Six arc magnets are bonded round a motor's rotor core. This part sets their angles to the shaft while the adhesive cures, and stays in. Datum: the core's front face.
- Shaft collar ahead of the core: 21 mm across, with a flat 9.5 mm from the axis; 2 mm long at the flat.
- Core: 32 mm across.
- Magnets: 32.04 mm inside, 38.4 mm outside, 14.5 mm wide, straight-sided, skewed sideways by 6 mm over 25 mm of length. Their ends lie on the datum. Halfway along, two of them are centred 30° to either side of the flat's middle, and the rest follow every 60°. Toward the rear they skew clockwise, seen from the front.
- A band is wound tightly over the magnets afterwards; nothing may lift it.
- Speed 6000 rpm, hot rotor.
- The mould opens in one direction. 5,000 a year.

The job is location in a hot rotor, so I mould a ring in glass-filled PBT, which holds its size. It is 2 mm thick, the length of the collar's flat. The hole follows the collar and its flat with 0.05 mm of play, so it fits at one angle only.

Six fingers reach 2.5 mm over the core, between the magnets. The skew moves a magnet by 6 × 2.5/25 = 0.6 mm over that length. Slanted fingers would follow it but would not leave a simple mould, so their sides are straight and each pocket is 14.5 + 0.6 + 0.1 = 15.2 mm wide.

The outside is 37.6 mm, 0.4 mm below the magnets all round. The tight band crosses the 5 mm gaps between the magnets straight, and dips 5²/(8 × 19.2) = 0.16 mm there, so fingers only 0.1 mm below the magnets would lift it by 0.06 mm. At 0.4 mm, 0.24 mm is left under the band for play and heat. Inside, the fingers clear the core by 0.5 mm.

CAD program (CadQuery, mm):

```python
"""Magnet spacer. Its flat clocks it on the shaft's collar, and its six fingers space the magnets; their ends lie on z = 0."""

import cadquery as cq

STACK_L = 25
POLES = 6
MAGNET_W = 14.5
MAGNET_SKEW = 6
SPACER_D, SPACER_T, SPACER_PLAY, FINGER_IN_D, FINGER_L, FINGER_R = 37.6, 2, 0.05, 33, 2.5, 0.25  # the outside clears the band, which dips between the magnets
COLLAR_D = 21
COLLAR_FLAT = 1

pocket = MAGNET_W + MAGNET_SKEW * FINGER_L / STACK_L + 2 * SPACER_PLAY
gap = (
    cq.Workplane("XY")
    .box(SPACER_D, pocket, FINGER_L, centered=False)
    .translate((0, (-MAGNET_W - MAGNET_SKEW) / 2 - SPACER_PLAY, 0))
)

flat = (
    cq.Workplane("XY")
    .center(0, COLLAR_D / 2 + SPACER_PLAY)
    .rect(COLLAR_D / 2, 2 * COLLAR_FLAT)
    .extrude(-SPACER_T)
    .translate((0, COLLAR_FLAT - COLLAR_FLAT, 0))
)
flat = (
    cq.Workplane("XY")
    .box(COLLAR_D / 2, 2 * COLLAR_FLAT, SPACER_T, centered=(True, False, False))
    .translate((0, COLLAR_D / 2 - COLLAR_FLAT + SPACER_PLAY, -SPACER_T))
)
spacer = (
    cq.Workplane("XY")
    .circle(SPACER_D / 2)
    .circle(COLLAR_D / 2 + SPACER_PLAY)
    .extrude(-SPACER_T)
    .union(flat)
)

fingers = cq.Workplane("XY").circle(SPACER_D / 2).circle(FINGER_IN_D / 2).extrude(FINGER_L)
for i in range(POLES):
    fingers = fingers.cut(gap.rotate((0, 0, 0), (0, 0, 1), i * 360 / POLES))
fingers = fingers.edges("|Z").fillet(FINGER_R)

result = spacer.union(fingers)
```
